This part closes the top of a heated aluminium platen and keeps its insulation and wiring in. 1,500 a year; the platen runs at up to 225 °C.

Datum: middle of the platen, x towards the operator, y to the operator's right. The platen is 500 x 400 mm and 43 mm high, and the cover rests on its rim. Through the top pass:

- M6 screws at (±240, ±190), which move with the platen as it grows
- springs, 28 mm across, at (±74, ±62), which shift slightly
- an M16 conduit gland at (-228, 95)
- a grommet with an 8 mm neck at (-222, 48), for sheet about 1 mm thick
- a tool for a 3 mm reset pin at (-190, -50)

From x = -160 forward, a mat fills the space below and supports the top; behind it lie the wiring and the heaters' live ends, about 10 mm under the cover. An outer guard leaves 14 mm above the cover and 8 mm beside the platen. It stands on the cover: on a 14 mm spacer round each M6 screw, and on six silicone bumpers over the mat, which take a hand laid on the guard. Hang no lower than 40 mm from the rim, so that the hot face stands clear.

Only the guard and a hand laid on it bear here, and the rim and the mat carry them, so thin sheet will do. Paint would have to stand 225 °C, so the sheet is left bare. Zinc lasts only to about 200 °C in long service, 25 K short of the platen's highest heat, and may peel where the cover lies on the rim. So I use 0.91 mm aluminised steel, whose coating stands more than 400 °C. It is laser cut and folded into a shallow tray, 506 x 406 mm outside, which leaves about 2 mm round the platen. The flaps are 32 mm deep, so they cover most of the rim and end well above the hot face. The corners are relieved by 3 mm and left open, so there is nothing to weld.

Aluminium grows more than steel, and the cover stays cooler than the platen. Over the 306 mm from middle to corner screw and 200 K, the platen grows 23e-6 x 200 x 306 = 1.4 mm. If the cover warms by only 80 K on average, it grows 12e-6 x 80 x 306 = 0.3 mm, so the difference is 1.1 mm. The corner holes are 8.5 mm, which gives an M6 screw 1.25 mm all round. The spring holes are 31 mm, 1.5 mm clear of the coils. Gland, grommet and reset tool get 16.3, 8 and 3.5 mm.

The part in OpenSCAD (millimetres):

```openscad
// Inner cover.

$fn = 96;

THIN = 0.91;  // aluminised steel, left bare: zinc wouldn't last on the hot rim
FACE_L = 500;
FACE_W = 400;
CORNER_R = 10;
CUTOUT_AT = [-190, -50];
HEAD_GLAND_AT = [-228, 95];
GROMMET_AT = [-222, 48];
CORNERS = [for (i = [-1, 1], j = [-1, 1]) [i * (FACE_L / 2 - CORNER_R), j * (FACE_W / 2 - CORNER_R)]];
SPRINGS = [for (i = [-1, 1], j = [-1, 1]) [i * 74, j * 62]];
CORNER_HOLE = 8.5;  // room for the hot platen to grow
SPRING_D = 28;

half_l = FACE_L / 2 + 3;
half_w = FACE_W / 2 + 3;
depth = 32;
eps = 0.01;

// A rectangle that stands on y = 0, with its top corners rounded.
module round_top(half_width, height, r) {
    hull() {
        translate([-half_width, 0])
            square([2 * half_width, height - r]);
        for (i = [-1, 1])
            translate([i * (half_width - r), height - r])
                circle(r = r);
    }
}

// A U channel along X that hangs from z = 0.
module channel(half_width, height, t, length) {
    translate([0, 0, -height])
        rotate([90, 0, 90])
            linear_extrude(height = length, center = true)
                difference() {
                    round_top(half_width, height, 2 * t);
                    translate([0, -eps])
                        round_top(half_width - t, height - t + eps, t);
                }
}

module cover() {
    difference() {
        union() {
            channel(half_w, depth, THIN, 2 * (half_l - 3));
            rotate([0, 0, 90])
                channel(half_l, depth, THIN, 2 * (half_w - 3));
        }
        for (hole = [
            [CORNER_HOLE, CORNERS],
            [SPRING_D + 3, SPRINGS],
            [16.3, [HEAD_GLAND_AT]],
            [8, [GROMMET_AT]],
            [3.5, [CUTOUT_AT]]
        ])
            for (at = hole[1])
                translate([at[0], at[1], -THIN - eps])
                    cylinder(d = hole[0], h = THIN + 2 * eps);
    }
}

cover();
```
